Oil at up to 840 bar pushes on this piston, and it passes 207 kN on to the ram of a 20-tonne jack. The cylinder has a 56 mm bore. Heights are from its floor, where the piston rests when the ram is in. On the floor a valve's retaining screw and washer stand 3.2 mm high within 13 mm of the axis, and oil ports open up to 18 mm from it.

The ram is a tube of 47.85 mm whose end face is at 25 mm; its end is bored 36 mm, 19 mm deep. After 150 mm of travel the piston must stop against the cap, a flat ring with a 48 mm hole. The seal is a U-cup 44 x 56 x 8 mm with a 2 mm backup ring behind it. We need 3,000 a year.

The ram's end bears on the piston over about 640 mm² inside its chamfers, so 207 kN gives 325 MPa. Bar of 42CrMo4, quenched and tempered to yield at 750 MPa, takes that without further hardening.

From the floor up, the piston starts with a 48 mm lip, 3 mm high, which keeps the U-cup on its 44 mm seat. The seat is 10 mm long, exactly seal plus backup ring. Above it a land 12 mm long guides the piston. At 55.92 mm it has 0.04 mm of play a side, a gap the backup ring can bridge. The land's upper face carries the ram and, outside it, meets the cap at the end of the stroke.

A recess in the underside, 37 mm wide and 4.5 mm deep, clears the valve's screw by 1.3 mm and keeps the ports open. The 18 mm spigot is 36.04 mm across for a press fit. Land, seat and lip are turned in one chucking, so they run true.

The model, in FreeCAD:

```python
"""Piston. The recess clears the outlet valve's keeper; the lip holds seal and backup ring on their seat.
Drawn at its height in the jack: z = 0 is the jack's sole, and the cylinder's floor lies at z = 16."""

import math

import FreeCAD as App
import Part
from FreeCAD import Vector

BORE = 56
FLOOR_Z = 16
CORNER_RADIUS = 0.5
RUNNING_PLAY = 0.08
RAM_D = 48
RAM_SEAT_D = 36
PRESS_FIT = 0.04
PISTON_LIP_H, PISTON_LAND_H, PISTON_RECESS_D, PISTON_RECESS_H, SPIGOT_L = 3, 12, 37, 4.5, 18
SEAL_SEAT_D = 44
SEAL_H = 8
BACKUP_H = 2
SEAL_Z = FLOOR_Z + PISTON_LIP_H
PISTON_TOP = SEAL_Z + SEAL_H + BACKUP_H + PISTON_LAND_H


def half_section(*outline):
    """The half section of a round piece, corner by corner: radius, z and, if the corner is rounded, its fillet."""
    points = [Vector(corner[0], 0, corner[1]) for corner in outline]
    edges = []
    last = points[0]
    for i in range(1, len(points)):
        point = points[i]
        if len(outline[i]) == 3:
            # Rounded corners are square, so the arc starts and ends one radius from the corner
            size = outline[i][2]
            back = (points[i - 1] - point).normalize() * size
            ahead = (points[i + 1] - point).normalize() * size
            middle = point + (back + ahead) * (1 - math.sqrt(0.5))
            edges.append(Part.LineSegment(last, point + back).toShape())
            edges.append(Part.Arc(point + back, middle, point + ahead).toShape())
            last = point + ahead
        else:
            edges.append(Part.LineSegment(last, point).toShape())
            last = point
    edges.append(Part.LineSegment(last, points[0]).toShape())
    return Part.Face(Part.Wire(edges))


lip, seat, land, spigot = RAM_D / 2, SEAL_SEAT_D / 2, (BORE - RUNNING_PLAY) / 2, (RAM_SEAT_D + PRESS_FIT) / 2
recess, roof, under, top = PISTON_RECESS_D / 2, FLOOR_Z + PISTON_RECESS_H, PISTON_TOP - PISTON_LAND_H, PISTON_TOP + SPIGOT_L
section = half_section((0, roof), (recess, roof, CORNER_RADIUS), (recess, FLOOR_Z), (lip - 1, FLOOR_Z), (lip, FLOOR_Z + 2), (lip, SEAL_Z),
                       (seat, SEAL_Z), (seat, under), (land, under), (land, PISTON_TOP - 0.5), (land - 0.5, PISTON_TOP),
                       (spigot, PISTON_TOP, CORNER_RADIUS), (spigot, top - 2), (spigot - 0.5, top), (0, top))
piston = section.revolve(Vector(0, 0, 0), Vector(0, 0, 1), 360)

result = piston
Part.show(result)
```
